A swinging crank turns inside a folded column and must be stopped if its drive overruns. You design the support for the polyurethane buffer that it hits, one at each side of the column.

- Datum: the inside corner between the column's back wall and its side wall, radius 7.5.
- Column: 6 mm steel sheet. A lip faces the back wall 188 mm away, and reaches 74 mm in from the side wall.
- Buffer: 50 mm across, 40 high, with an M10 stud 18 mm long. It hangs with its axis 84.5 mm from the back wall and 47 mm from the side wall. Its top seats 1,847 mm above the floor.
- Load: 32 kN upward, from the drive at its peak plus the loaded arms' weight.
- Stay within 90 mm of the side wall; the crank's shoulder comes up to 97 mm from it.
- 60 a year.

32 kN on thin sheet has to be spread over as much of the column as possible. So the shelf fills the pocket between back wall, side wall and lip, and is welded to all three.

It is a 188 x 74 mm plate of S235, 20 mm thick, laser-cut, with two corners rounded to the column's inside bends. Its free edge lies flush with the lip's edge. Even if the side wall held it alone, the bending would be 32,000 x 47 = 1.5 million N mm over about 173 mm of width, or 130 MPa. The welds to back wall and lip bring that down and keep the 6 mm side wall from being levered outward.

One M10 thread, tapped right through, takes the buffer. The 20 mm plate holds the whole 18 mm stud, so nothing sticks out above.

The part in OpenSCAD (millimetres):

```openscad
// Buffer shelf. It is welded to the column's back wall, side wall and lip.
//
// x runs from the back wall's outer face, y from the column's middle toward the side wall, z up from the middle of the plate's thickness.
// The datum, the column's inside corner, lies at x = 6, y = 269. The buffer hangs below.

$fn = 96;

eps = 0.01;
BEND = 1.25;  // inside bend radius, in thicknesses
HUB_X = 1708;
CRANK_T = 25;
BUFFER_Y = 222;
SHELF_T = 20;
COLUMN_X = 1630;
COLUMN_W = 200;
COLUMN_Y = 275;
COLUMN_T = 6;
COLUMN_LIP = 80;

inner = COLUMN_Y - COLUMN_LIP;
wall = COLUMN_Y - COLUMN_T;
r = BEND * COLUMN_T;

module outline() {
    hull() {
        translate([COLUMN_T, inner])
            square([COLUMN_W - 2 * COLUMN_T, wall - r - inner]);
        for (x = [COLUMN_T + r, COLUMN_W - COLUMN_T - r])
            translate([x, wall - r])
                circle(r);
    }
}

difference() {
    linear_extrude(SHELF_T, center = true)
        outline();
    translate([HUB_X + CRANK_T / 2 - COLUMN_X, BUFFER_Y, 0])
        cylinder(d = 10, h = SHELF_T + 2 * eps, center = true);
}
```
